- Locks a crimped contact into the bore of a PC connector housing. The contact is pushed in from the rear, clicks, and must then hold a 50 N rearward pull.
- Datum: a rear-facing step in the bore, where the bore grows from 8.8 to 10.3 mm. Ahead of it the bore narrows to 8.4 mm at 6 mm. Behind it, 8.5 mm of length is free.
- Contact: 5.3 mm tube with four stiff lances, 6.1 mm across. Each is 1.7 mm wide and 0.35 mm thick, and ends 6.3 mm ahead of the step when home. The contact may arrive at any angle.
- No glue may cure on the line.
- −40 to +85 °C, V-0; 2,000,000 a year.

With glue ruled out and a PC housing to join, PC is the natural choice: it welds to itself ultrasonically. A 0.3 mm ridge on the front face of the ring melts into the step. It runs at 4.75 mm radius and is about 0.35 mm wide at its root, so 50 N puts some 5 MPa on the weld.

Five fingers reach 6 mm forward, which leaves 0.3 mm of play behind the lances. They are 1 mm thick with a 5.4 mm bore at the tips. A finger that meets a lance lifts 0.35 mm over it, and still clears the housing. Its section is an arc, with inner edges 0.77 mm from the neutral axis at the root, so the strain there is 3 × 0.77 × 0.35 / 6² = 2.2%; PC bears about 4% in a single push.

The tips are square, and lie closer to the axis than the roots, so a pull bends them in onto the tube and not off it. Wherever the 0.6 mm slots fall, about 1.9 mm² of lance still bears, at 26 MPa.

The bore widens to 8.2 mm at the rear as a funnel for the contact. The part is injection moulded along its axis.

CAD program (build123d, mm):

```python
"""Retaining collar."""

from math import radians, tan
from build123d import *

DRAFT = 0.6
SLOPE = tan(radians(DRAFT))
EDGE = 0.3
COLLAR_SEAT_R = 5.15
COLLAR_L = 4.3
CATCHES, CATCH_L, CATCH_T, CATCH_GAP, CATCH_R, CATCH_ROOT_R = 5, 6, 1, 0.6, 2.7, 3.1
COLLAR_MOUTH_R, COLLAR_PLAY = 4.1, 0.05
WELD_RIDGE_R, WELD_RIDGE_H = 4.75, 0.3  # energy director (drawn unmelted) of its ultrasonic weld to the housing's step
FLANGE_R = 7
COLLAR_BORE = [(CATCH_R, -CATCH_L), (CATCH_ROOT_R, 0), (COLLAR_MOUTH_R, COLLAR_L)]


def corners(sketch, *points):
    return [sketch.vertices().sort_by_distance(point)[0] for point in points]


def finger_slot(width, length):
    """A drafted radial slot along +X, from z = 0 to the finger tips."""
    mouth = width / 2 + abs(length) * SLOPE
    with BuildPart() as slot:
        with BuildSketch(Plane.YZ) as section:
            Polygon((-width / 2, 0), (width / 2, 0), (mouth, length), (-mouth, length), align=None)
            fillet(corners(section, (-width / 2, 0), (width / 2, 0)), width / 3)
        extrude(amount=FLANGE_R, dir=(1, 0, 0))
    return slot.part


slot, rim = finger_slot(CATCH_GAP, -CATCH_L), COLLAR_SEAT_R - COLLAR_PLAY
with BuildPart() as collar:
    with BuildSketch(Plane.XZ) as section:
        Polygon((CATCH_R + CATCH_T, -CATCH_L), (CATCH_ROOT_R + CATCH_T, 0), (rim, 0), (rim + COLLAR_L * SLOPE, COLLAR_L),
                *COLLAR_BORE[::-1], align=None)
        fillet(corners(section, (CATCH_ROOT_R + CATCH_T, 0)), EDGE)
    revolve(axis=Axis.Z)
    with PolarLocations(0, CATCHES):
        add(slot, mode=Mode.SUBTRACT)
    with BuildSketch(Plane.XZ):
        with Locations((WELD_RIDGE_R, 0)):
            RegularPolygon(WELD_RIDGE_H, 3, rotation=-90)
    revolve(axis=Axis.Z)

result = collar.part
```
